This pin is the hinge of a wheel carrier on an indoor delivery robot. The carrier rocks a few degrees, all day, over uneven floors that are mopped.

Measured from the inner face of the chassis wall:
- wall: 4 mm steel behind 0, with an 8 H7 hole
- carrier: 74.0 mm across the flanges of its two plain bushes, bore 12 mm
- outer cheek: 4 mm steel from 74.4 mm outward, with an 8 H7 hole on the same axis; it is screwed to the chassis and comes off to free the pin

The pin must tie wall and cheek together and leave the carrier free. In the worst laden stop it carries 410 N across its axis and a tilting moment of 16 N m, because the wheel stands outboard. Allow double for door strips. It must come out with hand tools. We need 6,000 a year.

The bushes want a hard, smooth 12 mm shaft, so I start from hardened, hard-chromed shaft bar of that size and leave its surface as delivered. The chrome keeps mop water from rusting it in the bushes. Only the ends are turned; the bare spigots are greased on the outside.

The 12 mm part is 74.4 long. Its shoulders meet wall and cheek, which leaves the carrier 0.4 of end play. At each end a 7.97 mm spigot stands in the 8 H7 hole. It is 3.5 long in a 4 mm wall, so a washer and screw clamp the wall against the shoulder and not against the spigot.

Both ends have an M5 thread, 14 deep, and are alike, so the pin goes in either way round. Doubled, the load at one end is 410 + 32,000 / 78.4 = 818 N. On the ring left round the thread, 30 mm², that is 27 MPa of shear. Chamfers of 0.6 lead it into bushes and holes.

CAD program (build123d, mm):

```python
"""Pivot pin. Both ends are alike, so it goes in either way round."""

from build123d import *

LOW = (Align.CENTER, Align.CENTER, Align.MIN)
PITCH = {3: 0.5, 4: 0.7, 5: 0.8, 6: 1.0}
CARRIER_W = 72
BUSH_T = 1
PIN_D, PIN_TAP, PIN_LEAD, END_PLAY = 12, 14, 0.6, 0.4
PIN_L = CARRIER_W + 2 * BUSH_T + END_PLAY
SPIGOT_D = 7.97
SPIGOT_L = 3.5


def bore(at, way, d, depth):
    return Solid.make_cylinder(d / 2, depth, Plane(at, z_dir=way))


def blind_thread(at, way, d, depth):
    """A tapped hole: the thread, three pitches of tap drill and the drill's point."""
    core, deep = d - PITCH[d], depth + 3 * PITCH[d]
    point = Solid.make_cone(core / 2, 0, 0.3 * core, Plane(Vector(at) + Vector(way) * deep, z_dir=way))
    return bore(at, way, d, depth).fuse(bore(at, way, core, deep), point)


UP, DOWN = (0, 0, 1), (0, 0, -1)

with BuildPart() as pin:
    Cylinder(PIN_D / 2, PIN_L, align=LOW)
    chamfer(pin.edges().filter_by(GeomType.CIRCLE), PIN_LEAD)
    with Locations((0, 0, PIN_L / 2)):
        Cylinder(SPIGOT_D / 2, PIN_L + 2 * SPIGOT_L)
    rims = pin.edges().filter_by(GeomType.CIRCLE).sort_by(Axis.Z)
    chamfer([rims[0], rims[-1]], PIN_LEAD)
    add([blind_thread((0, 0, -SPIGOT_L), UP, 5, PIN_TAP), blind_thread((0, 0, PIN_L + SPIGOT_L), DOWN, 5, PIN_TAP)], mode=Mode.SUBTRACT)

result = pin.part
```
